Three flat rectifiers on a power supply's circuit board lose 10 W together. This part takes their heat from the board's copper into the air.
- Seat: a bare copper patch, 16 mm across the air stream and 9.5 mm along it.
- Air: about 2.7 m/s along the board, 40 °C.
- Next in the air stream stands the main transformer. Its base begins 5.2 mm from the middle of the seat, its core, 34 mm wide and 25 mm high, 11.7 mm from it.
- Before one seat in the air stream stand two capacitors side by side, 10 mm across and 25 mm high, before the other seat one of 12.5 mm height. They end 15.8 mm from the middle of the seat.
- The seat must stay below 105 °C.
- Height to the cover above the board: 29 mm.
- A second one stands beside it, 18 mm from centre to centre; the two are at the same voltage.
- The board passes through reflow soldering.
- Needed: 600,000 a year, two in each supply.

The seat is small, so the surface has to go upward. Copper strip 0.3 mm thick, folded to and fro and tinned, gives thin fins that can be soldered straight to the patch, without screws or thermal paste.

Eight fins stand 2.2 mm apart, 24 mm high and 9 mm long, with their channels along the air. The whole is 15.7 mm wide, which leaves 2.3 mm to its neighbour, and 5 mm stay free under the cover. Both sides of the fins make 8 x 2 x 24 x 9 = 3,460 mm². With about 67 W/m²K for such short plates and a fin efficiency of 0.8, 10 W raises it by 10 / (67 x 0.00346 x 0.8) = 54 K. The air warms by about 9 K between the fins, 4.5 K on average, which puts the seat near 98 °C, still to be tested. But the two tall capacitors, 11.3 mm before the fins, shade all but 1 mm of their width, the transformer, 0.7 mm behind the fins, holds the air back, and at 2.2 m/s between the fins the seat would already reach 105 °C. The test must therefore be made with capacitors, transformer and cover in place, before the size of the fins is settled.

The four lower crests are flat, 2.5 mm wide each, and give 90 mm² to solder. Every fin runs down to one of them.

The model, in FreeCAD:

```python
"""Rectifier sink. Folded copper strip. Its lower crests are soldered to the rectifiers' drain copper."""

import FreeCAD as App
import Part
from FreeCAD import Vector

FIN_T, FIN_PITCH, FIN_COUNT, FIN_H, FIN_L = 0.3, 2.2, 8, 24, 9
FIN_SPAN = (FIN_COUNT - 1) * FIN_PITCH

gaps = []
for k in range(FIN_COUNT - 1):
    z = -FIN_T if k % 2 else FIN_T
    gaps.append(Part.makeBox(FIN_PITCH - FIN_T, FIN_L, FIN_H, Vector(k * FIN_PITCH + FIN_T / 2, 0, z)))

fins = Part.makeBox(FIN_SPAN + FIN_T, FIN_L, FIN_H, Vector(-FIN_T / 2, 0, 0)).cut(gaps)

result = fins
Part.show(result)
```
